This housing hangs a SCARA robot's arm and holds its shoulder drive. Origin: shoulder axis at the inner arm's hub face; x forward, mm.

- Above, height 168: block with M8 threads on a 150 square centred at x -30. Its flat underside has two pockets for cables and the earth screw, 124 wide and 35 high, at x -127 to -44 and -30 to 55. Its 6 mm pins at (-85, 75) and (25, -75) vary ±0.06 in spacing.
- From below: drive unit, 115.8 diameter, seated at height 18 by twelve M4 screws on a 102 circle. Its 60 mm square motor rises to 104.
- Behind, x -145: panel with M4 screws at y ±39, height 21, and y ±33, height 101. The unit on it enters, 82 wide, heights 31 to 89.
- End stops: M8 screws at (-75, ±40), with 13 mm spacers seated at height 15.5. Each takes a sideways blow of 31 J.
- The arm's hub turns just below height 0. Outside it the arm lies lower, but carries a buffer, 28 mm in diameter at radius 85, that rises to 5.5 and strikes the stop screws' heads at heights -4.5 to 3.5.
- Drive torque 137 N m. An earth point is needed. 300 a year.

A barrel for the drive, a box for the cables and a flange for the bolts make a hollow shape that suits sand casting at 300 a year. It is A356, heat treated, with 6 mm walls, cast on its side round one core that leaves through the foot, the barrel's mouth and the rear window.

The drive sits in a 116 mm bore against a deck 12 mm thick, which takes the twelve threads. The window is 84 × 66 mm.

Two round holes could not accept pins whose spacing varies by 0.06. One pin gets a reamed hole. The other gets a slot 6.04 wide and 8 long, pointing at the first, which frees it ±1 mm along that line only.

A screw alone should not take the stop's blow. A cast lug between the two screws has 13.2 mm cradles, in which spacer and head lean. Ribs 16 mm wide run from the stop bosses to the drive's seat and feed them as they freeze.

The model, in build123d:

```python
"""Base."""

import math
from functools import cache
from typing import NamedTuple
from build123d import *

PITCH = {3: 0.5, 4: 0.7, 5: 0.8, 6: 1.0, 8: 1.25, 10: 1.5, 32: 1.5}
CLEAR = {3: 3.4, 4: 4.5, 5: 5.5, 6: 6.6, 8: 9.0}
LEAD_IN = 0.5  # chamfer on bores, spigots and shaft ends
AXIS = [(0, 0)]
CUT = Mode.SUBTRACT


class Holes(NamedTuple):
    """Holes of one kind (drill, tap, ream, flat, sink, bore) that run from the level mouth to the level end."""
    kind: str
    at: list
    d: float
    mouth: float
    end: float
    through: bool = False
    plane: Plane = Plane.XY

    @property
    def way(self):
        return 1 if self.end > self.mouth else -1

    @property
    def run_out(self):
        return 3 * PITCH[self.d] if self.kind == "tap" and not self.through else 0


def polar(radius, angle, centre=(0, 0)):
    return centre[0] + radius * math.cos(math.radians(angle)), centre[1] + radius * math.sin(math.radians(angle))


def circle_of(diameter, count, start=0.0, centre=(0, 0)):
    return [polar(diameter / 2, start + 360 * k / count, centre) for k in range(count)]


def square_of(side, x=0.0):
    return [(x + i * side / 2, j * side / 2) for i, j in ((-1, -1), (1, -1), (1, 1), (-1, 1))]


def both_sides(*points):
    return [(x, side * y) for x, y in points for side in (-1, 1)]


def tan(angle):
    return math.tan(math.radians(angle))


def revolved(profile):
    """The solid of revolution about z of an outline of (radius, z)."""
    return Solid.revolve(Face(Wire.make_polygon([(r, 0, z) for r, z in profile])), 360, Axis.Z)


def rod(d, z0, z1, at=(0, 0), draft=0.0):
    """A cylinder; with draft it has the diameter d at z1 and widens toward z0."""
    return revolved([(0, z0), (d / 2 + abs(z1 - z0) * tan(draft), z0), (d / 2, z1), (0, z1)]).moved(Pos(*at))


def block(x0, x1, y0, y1, z0, z1):
    return Solid.make_box(x1 - x0, y1 - y0, z1 - z0, Plane((x0, y0, z0)))


def outline(corners, radius=0.0):
    """A face in XY through corners (x, y) or (x, y, radius), rounded."""
    return Face(Wire([e for e in rounded_path([Vector(c[0], c[1]) for c in corners], [c[2] if len(c) > 2 else radius for c in corners], True)]))


def rounded_path(points, radii, closed=False):
    """Lines between points, with an arc of the given radius at each corner."""
    spans, count = [], len(points)
    for k, (p, r) in enumerate(zip(points, radii)):
        a, b = points[k - 1] - p, points[(k + 1) % count] - p
        if not r or not closed and k in (0, count - 1):
            spans.append((p, None, p))
            continue
        a, b = a.normalized(), b.normalized()
        half = math.radians(a.get_angle(b)) / 2
        spans.append((p + a * (r / math.tan(half)), p + (a + b).normalized() * (r / math.sin(half) - r), p + b * (r / math.tan(half))))
    edges = []
    for k, (start, middle, end) in enumerate(spans):
        if middle is not None:
            edges.append(Edge.make_three_point_arc(start, middle, end))
        if (closed or k < count - 1) and (spans[(k + 1) % count][0] - end).length > 1e-6:
            edges.append(Edge.make_line(end, spans[(k + 1) % count][0]))
    return edges


def oblong(x0, x1, width, radius):
    return outline([(x0, -width / 2), (x1, -width / 2), (x1, width / 2), (x0, width / 2)], radius)


def prism(face, z0, z1):
    return Solid.extrude(face.moved(Pos(0, 0, z0)), (0, 0, z1 - z0))


def feed_rib(width, root, tip, at, toward):
    """A cast rib from the boss at a place to the thick section that feeds it. It has the width at the level tip, and draft toward the level root."""
    way = Vector(*toward) - Vector(*at)
    rims = [oblong(0, way.length, width + 2 * abs(tip - z) * tan(2), 0).outer_wire().moved(Pos(*at, z) * Rot(0, 0, math.degrees(math.atan2(way.Y, way.X)))) for z in (root, tip)]
    return Solid.make_loft(rims, ruled=True)


def hole_shape(h):
    r, z0, z1, way = h.d / 2, h.mouth, h.end + h.way * 0.01 * h.through, h.way
    if h.kind == "sink":
        return revolved([(0, z0), (r, z0), (0, z0 + way * r)])
    top = [(r + LEAD_IN, z0), (r, z0 + way * LEAD_IN)] if h.kind == "bore" else [(r, z0)]
    core, tip = (h.d - PITCH.get(h.d, 0)) / 2, z1 + way * h.run_out
    return revolved([(0, z0), *top, (r, z1), *([(core, z1), (core, tip)] if h.run_out else []), (0, tip)])


def cut_holes(*tables):
    """Cuts the holes out of the part that is being built."""
    for h in tables:
        add([hole_shape(h).moved(h.plane.location * Pos(*p)) for p in h.at], mode=CUT)


BASE_TOP = 168
BOLT_SQUARE = 150
DOWEL = 6
FOOT_BACK, FOOT_FRONT, FOOT_WIDTH, FOOT_CORNER = -135, 64, 166, 8
FOOT_BOLTS = square_of(BOLT_SQUARE, -30)
FOOT_DOWELS = [(-85, 75), (25, -75)]
DOWEL_SLOT_LENGTH, DOWEL_SLOT_PLAY = 8, 0.04  # in the base the first dowel stands in a slot that points at the second


class Gear(NamedTuple):
    """A hat-type strain wave unit."""
    size: int
    ratio: int
    seat: float
    outer: float
    ring: float
    length: float
    spline: float
    bore: float
    ring_circle: float
    spline_circle: float
    screw: int
    seals: tuple
    motor_face: float

    @property
    def output(self):
        return self.seat - self.length


class Servo(NamedTuple):
    """An AC servo motor; its flange face is z = 0 and its shaft points down."""
    side: float
    length: float
    flange: float
    pilot: float
    pilot_length: float
    circle: float
    screw: int
    screws: int
    shaft: float
    shaft_length: float
    key: float
    key_start: float
    key_length: float
    end_screw: int

    @property
    def shoulder(self):
        return -self.pilot_length - 1

    def holes(self, centre=(0, 0)):
        return circle_of(self.circle, self.screws, 45 if self.screws == 4 else 135, centre)


GEAR1 = Gear(25, 80, 5, 110, 24, 34, 85, 62, 102, 77, 4, (80, 66), 18)
MOTOR1 = Servo(60, 86, 7, 50, 3, 70, 5, 4, 14, 30, 5, 2, 20, 5)
RING_SCREWS = 12
SEAT_D = 116
SEAT_HOLES = [
    Holes("drill", circle_of(GEAR1.ring_circle, RING_SCREWS, 15), CLEAR[4], GEAR1.motor_face, GEAR1.seat, True),
    Holes("tap", MOTOR1.holes(), 5, GEAR1.motor_face, GEAR1.motor_face - 8.5)]  # both rows are in the drive unit; the base takes only the places of the first
BARREL, BASE_BOTTOM, BASE_WALL, FOOT_T = 126, 1, 6, 10
STOCK = 2.5  # on cast faces that are machined
BOX_BACK, BOX_BOTTOM, BOX_HALF, BOX_ROOT = -145, 13, 50, (-20, 59.5)
ROOF = [(BOX_BACK, 110), (-112, 146)]  # the slanted back of the box, up to the neck
FACET = [(BOX_BACK, BOX_HALF, 94), (-57, 57, 158), (BOX_BACK, 38, 112)]
BOX_EDGE, FACET_EDGE = 3, 12
BACK_WALL, WINDOW_HALF, WINDOW_Z = 8, 42, (27, 93)
SEAT_BORE, SEAT_TOP = 90, 30
BOLT_SEAT_D, BOLT_SEAT_OUT, BOLT_SEAT_Z = 50, 15, BASE_TOP - FOOT_T + 1.5  # sunk from the flange's edge
BASE_STOPS = both_sides((-75, 40))
STOP_SEAT_Z = 15.5
STOP_BOSS_TOP = 28
STOP_LUG, STOP_LUG_END, STOP_CRADLE = (-85, -72, 38), 1.5, 13.2  # back, front, half width: spacer and head lean on a cast lug between the two screws
BASE_FEED_RIB = 16  # from each stop's boss to the reducer's seat; it feeds boss and lug as they freeze
BACK = Plane((BOX_BACK, 0, 0), x_dir=(0, -1, 0), z_dir=(-1, 0, 0))  # the back face, seen from behind: x is -y, y is z
PANEL_SCREWS = [(side * y, z) for y, z in ((39, 21), (33, 101)) for side in (-1, 1)]
INLET_Z = 60
INLET_SCREWS = [(y, INLET_Z + z) for y in (-16, 16) for z in (-41.5, 41.5)]
BASE_EARTH, EARTH_DEPTH = [(-118, 0)], 7.3
BASE_DOWEL_HOLE = Holes("ream", FOOT_DOWELS[1:], DOWEL, BASE_TOP, BASE_TOP - FOOT_T - 1, True)
BASE_TOP_HOLES = [Holes("tap", BASE_EARTH, 4, BASE_TOP, BASE_TOP - EARTH_DEPTH), Holes("drill", FOOT_BOLTS, CLEAR[8], BASE_TOP, BOLT_SEAT_Z, True), BASE_DOWEL_HOLE]
BASE_BOTTOM_HOLES = [
    Holes("bore", AXIS, SEAT_D, BASE_BOTTOM, GEAR1.motor_face),
    Holes("bore", AXIS, SEAT_BORE, GEAR1.motor_face, SEAT_TOP, True),
    Holes("tap", SEAT_HOLES[0].at, 4, GEAR1.motor_face, SEAT_TOP, True),
    Holes("flat", BASE_STOPS, STOP_CRADLE, STOP_LUG_END - 1, STOP_SEAT_Z),
    Holes("tap", BASE_STOPS, 8, STOP_SEAT_Z, STOP_BOSS_TOP, True)]
BASE_BACK_HOLES = [Holes("tap", PANEL_SCREWS, 4, 0, -BACK_WALL - 2, True, BACK), Holes("drill", INLET_SCREWS, 5, 0, -2, False, BACK)]  # the second clear the tips of the four screws that hold the power inlet on the rear panel


def parted(side_view, half=FOOT_WIDTH / 2 + 5, draft=1.1):
    """A convex outline of (x, z) drawn out both ways from the parting y = 0, with draft."""
    middle = Wire.make_polygon([(x, 0, z) for x, z in side_view])
    small = middle.offset_2d(-half * tan(draft), Kind.INTERSECTION)
    return Solid.make_loft([small.moved(Pos(0, -half, 0)), middle, small.moved(Pos(0, half, 0))], ruled=True)


def base_box(wall=0.0):
    """The tapered box behind the barrel; with wall, the room in it."""
    (x0, z0), (x1, z1), (root, half) = *ROOF, BOX_ROOT
    back, rise = (BOX_BACK + BACK_WALL if wall else BOX_BACK - STOCK), (z1 - z0) / (x1 - x0)
    drop, top = wall * math.hypot(1, rise), BASE_TOP + (STOCK + 2 if wall else -FOOT_T / 2)
    with BuildPart() as box:
        add(prism(outline([(root, half - wall), (BOX_BACK - 5, BOX_HALF - 0.4 - wall), (BOX_BACK - 5, wall + 0.4 - BOX_HALF), (root, wall - half)]), 0, top))
        add(parted([(back, BOX_BOTTOM - 0.5 + wall), (0, BOX_BOTTOM - 0.5 + wall), (0, top + 5), (x1 + wall, top + 5), (x1 + wall, z1 + wall * rise - drop), (back, z0 + (back - x0) * rise - drop)]), mode=Mode.INTERSECT)
        for side in (1, -1):
            a, b, c = (Vector(x, side * y, z) for x, y, z in FACET)
            split(bisect_by=Plane(a, z_dir=(b - a).cross(c - a) * side).offset(wall), keep=Keep.TOP)
        fillet([e for e in box.edges() if abs(e.center().Y) > 25 and z0 < e.center().Z < z1 and e.center().X < FACET[1][0]], FACET_EDGE - wall)
        fillet([e for e in box.edges() if abs(e.center().Y) > 20 and e.center().Z < BOX_BOTTOM + wall + 2 and e.length > 80], BOX_EDGE)
    return box.part


def stop_lug():
    back, front, half = STOP_LUG
    return parted([(back, STOP_LUG_END), (front, STOP_LUG_END), (front, BOX_BOTTOM + 3), (back, BOX_BOTTOM + 3)], half)


@cache
def base_outside():
    lean, under = FOOT_WIDTH / 2 * tan(1.1), BASE_TOP - FOOT_T - 1.5
    plan = [(FOOT_FRONT + 0.5, 0, 0), (FOOT_FRONT + 0.5 - lean, FOOT_WIDTH / 2), (FOOT_BACK + lean - 0.5, FOOT_WIDTH / 2), (FOOT_BACK - 0.5, 0, 0)]
    with BuildPart() as flange:
        add(prism(outline(plan + [(x, -y) for x, y in plan[2:0:-1]], FOOT_CORNER), under, BASE_TOP + 10))
        add(parted([(-200, under), (100, under), (100, BASE_TOP + STOCK + 1), (-200, BASE_TOP + STOCK + 1)]), mode=Mode.INTERSECT)
    with BuildPart() as body:
        add(rod(BARREL, -10, BASE_TOP - 2))
        add(parted([(-80, BASE_BOTTOM - STOCK - 0.5), (80, BASE_BOTTOM - STOCK - 0.5), (80, BASE_TOP + 10), (-80, BASE_TOP + 10)]), mode=Mode.INTERSECT)
        add([flange.part, base_box(), stop_lug()])
    return body.part


@cache
def base_room():
    inner, seat, bore = BARREL / 2 - BASE_WALL, SEAT_D / 2 - STOCK, SEAT_BORE / 2 - STOCK
    with BuildPart() as box:
        add(base_box(BASE_WALL))
        add([rod(BARREL, 0, SEAT_TOP), *[rod(24, BOX_BOTTOM, STOP_BOSS_TOP, p, 3) for p in BASE_STOPS]], mode=CUT)
        add([feed_rib(BASE_FEED_RIB, BOX_BOTTOM, STOP_BOSS_TOP, p, AXIS[0]) for p in BASE_STOPS], mode=CUT)
    with BuildPart() as room:
        add(revolved([(0, -30), (seat, -30), (seat, GEAR1.motor_face - STOCK), (bore, GEAR1.motor_face - STOCK), (bore, SEAT_TOP), (inner - 2, SEAT_TOP), (inner, SEAT_TOP + 2), (inner, BASE_TOP + 30), (0, BASE_TOP + 30)]))
        add(box.part)
        add(prism(outline([(y, z) for y, z in zip((-WINDOW_HALF, WINDOW_HALF, WINDOW_HALF, -WINDOW_HALF), sorted(WINDOW_Z * 2))], 6), -BACK_WALL - 3, 30).moved(BACK.location))
    return room.part


def bolt_seats():
    return [(x, math.copysign(abs(y) + BOLT_SEAT_OUT, y)) for x, y in FOOT_BOLTS]


def dowel_slot():
    """It fits its dowel across the line between the two dowels, and leaves it free along that line."""
    (x0, y0), (x1, y1) = FOOT_DOWELS
    with BuildSketch() as slot:
        with Locations((x0, y0)):
            SlotOverall(DOWEL_SLOT_LENGTH, DOWEL + DOWEL_SLOT_PLAY, rotation=math.degrees(math.atan2(y1 - y0, x1 - x0)))
    return slot.face()


with BuildPart() as base:
    add(base_outside())
    add(base_room(), mode=CUT)
    add(block(BOX_BACK, 100, -100, 100, BASE_BOTTOM, BASE_TOP), mode=Mode.INTERSECT)  # the three machined faces
    add([rod(BOLT_SEAT_D, BOLT_SEAT_Z - 5, BOLT_SEAT_Z, p) for p in bolt_seats()], mode=CUT)
    add(prism(dowel_slot(), BASE_DOWEL_HOLE.end, BASE_TOP), mode=CUT)
    cut_holes(*BASE_TOP_HOLES, *BASE_BOTTOM_HOLES, *BASE_BACK_HOLES)

result = base.part
```
